- Bridges a lane of bottles and holds a hanging lane divider from an upright beside the conveyor. Two to a machine, 20 a year.
- Datum: centre of the upright's top face, 367 mm above the chain.
- The post that carries the divider has its top at the same height, 237 mm across the lane.
- Upright and post are both 40 mm along the conveyor and 30 mm across it. Each has two M6 threads in its top, 20 mm apart along the conveyor.
- Bottles 308 mm high pass underneath.
- Load: 100 N across the lane, 304 mm below the datum, which may fall on one arm alone. The divider should not move by more than about 1 mm from this part's bending.

Strength is easy here; stiffness sets the size. The side load hangs 319 mm below the arm's mid-height, so it bends the arm with 32 N m.

With a 40 × 30 mm aluminium bar standing 30 mm high, the arm turns by 32,000 × 237/(69,000 × 90,000) = 0.0012 rad, and the divider moves 0.4 mm. At 15 mm high it would move eight times as far. At the screw holes the stress is only 8 MPa.

The bar lies on top of both uprights, so its underside stays 59 mm above the bottles. It is 267 mm long and ends flush with their outer faces. Two 6.6 mm holes at each end take M6 screws from above; a pair, 20 mm apart, also keeps the arm square to the lane. Flat bar of the same section as the uprights is sawn to length and drilled, with no further machining.

CAD program (CadQuery, mm):

```python
"""Divider arm. Origin: on the upright's top."""

import cadquery as cq

CLEAR = {3: 3.4, 4: 4.5, 5: 5.5, 6: 6.6, 8: 9, 10: 11, 12: 13.5, 20: 21}  # clearance holes
LANE_Y = -130  # middle of the infeed lane
BOTTLE_W = 90
GUIDE_GAP = BOTTLE_W + 6
CONVEYOR_Y = -45
CONVEYOR_W = 460
LANE_W = BOTTLE_W + 10
DIVIDER_T = 50
DIVIDER_Y = LANE_Y - GUIDE_GAP / 2 + LANE_W + DIVIDER_T / 2
GALLOWS_BAR = (40, 30)
GALLOWS_SCREW_X = 10

UPRIGHT_Y = CONVEYOR_Y - (CONVEYOR_W + GALLOWS_BAR[1]) / 2

(wide, thick), reach = GALLOWS_BAR, DIVIDER_Y - UPRIGHT_Y

result = (
    cq.Workplane("XY", origin=(0, reach / 2, 0))
    .box(wide, reach + thick, thick, centered=(True, True, False))
    .faces(">Z")
    .workplane()
    .rarray(2 * GALLOWS_SCREW_X, reach, 2, 2)
    .hole(CLEAR[6])
)
```
